An exhaust leaves an engine downward through a slot in an ASA cowl, which softens near 100 °C. Keep the heat off it.

Datum: the stub's axis at the exhaust flange's underside. The flange has two M4 threads, 20.5 mm inboard and outboard. A 28.6 mm stub runs down 79 mm, and a 37 mm hose follows. A clip sits 70 mm down; a driver must reach it from below.

The slot is 64 mm wide and reaches from 42 mm ahead to 54 mm behind the axis. Leave 5 mm of air to its edges. The cowl's outside lies about 113 mm below the flange 27 mm inboard of the axis, 72 mm below it 27 mm outboard, and rises forward at about 26°.

The engine shakes everything at up to 117 Hz. One per aircraft, port side; 24 a year.

I surround stub and hose with a loose band that has air on both faces. Cooling air can leave inside and outside it, and its bright surface throws heat back. It is 0.91 mm 5052-H32, which bends and welds well.

The band is 54 × 86 mm with 15 mm corners. That leaves 5 mm to the slot and over 7 mm to the hose at the sides. Its open lower end lets a driver reach the clip.

Two 30 mm wide tabs turn inward under the flange, each with a 4.5 mm hole for one M4 screw. The band itself starts 3 mm lower, so it touches the hot flange only at the tabs.

The lower edge is cut on one plane, sloping 36.5° across and 26° along, to finish close to the cowl's surface. The seam is welded shut, because free ends would flap at engine speed.

The part in CadQuery (millimetres):

```python
"""Port front shield. It hangs on two tabs, and the cowl's air leaves along both its faces."""

import math
import cadquery as cq

PORT = 1
CLEAR = {3: 3.4, 4: 4.5, 5: 5.5, 6: 6.6, 8: 9}  # clearance holes
SHIELD_PITCH = 41
SHIELD = (54, -49, 37)
SHIELD_R = 15
SHIELD_T = 0.91
SHIELD_EDGE = {"front": (95, 36.5, 26), "rear": (70, 17, 19)}  # it ends just outside the skin: depth, and slope across and along
SHIELD_TAB, SHIELD_BEND, SHIELD_NECK = (30, 11), 1, 3  # the band is butt-welded shut, so that its ends can't flap
FRONT_PIPE = (-790, 377, 462)  # mouth y, axis z, length of the barrel
REAR_PIPE = (452, 387, 318)


def tan(degrees):
    return math.tan(math.radians(degrees))


PIPES = {"front": (*FRONT_PIPE, 1), "rear": (*REAR_PIPE, -1)}  # and the way that the gas runs along y
SHIELD_SCREWS = [(k * SHIELD_PITCH / 2, 0) for k in (-1, 1)]


def shield_hand(end, side):
    return -side * PIPES[end][3]


end = "front"
side = PORT

(wide, back, ahead), (deep, sideways_, along), (tab, reach), t = SHIELD, SHIELD_EDGE[end], SHIELD_TAB, SHIELD_T

band = (
    cq.Workplane("XY", origin=(0, (back + ahead) / 2, -SHIELD_NECK))
    .rect(wide, ahead - back)
    .extrude(-2 * deep)
    .edges("|Z")
    .fillet(SHIELD_R)
    .faces("|Z")
    .shell(-t)
)

slope = cq.Plane(
    origin=(0, 0, -deep),
    xDir=(0, 1, tan(along)),
    normal=(-shield_hand(end, side) * tan(sideways_), -tan(along), 1),
)
below = cq.Workplane(slope).rect(4 * deep, 4 * deep).extrude(-2 * deep)

hook = (
    cq.Workplane("XZ")
    .moveTo(wide / 2, -SHIELD_NECK)
    .lineTo(wide / 2, -SHIELD_BEND - t)
    .tangentArcPoint((wide / 2 - SHIELD_BEND - t, 0), relative=False)
    .lineTo(wide / 2 - reach, 0)
    .lineTo(wide / 2 - reach, -t)
    .lineTo(wide / 2 - t - SHIELD_BEND, -t)
    .tangentArcPoint((wide / 2 - t, -t - SHIELD_BEND), relative=False)
    .lineTo(wide / 2 - t, -SHIELD_NECK)
    .close()
    .extrude(tab / 2, both=True)
)

screws = cq.Workplane("XY").pushPoints(SHIELD_SCREWS).circle(CLEAR[4] / 2).extrude(-t)

result = band.cut(below).union(hook).union(hook.mirror("YZ")).cut(screws)
```
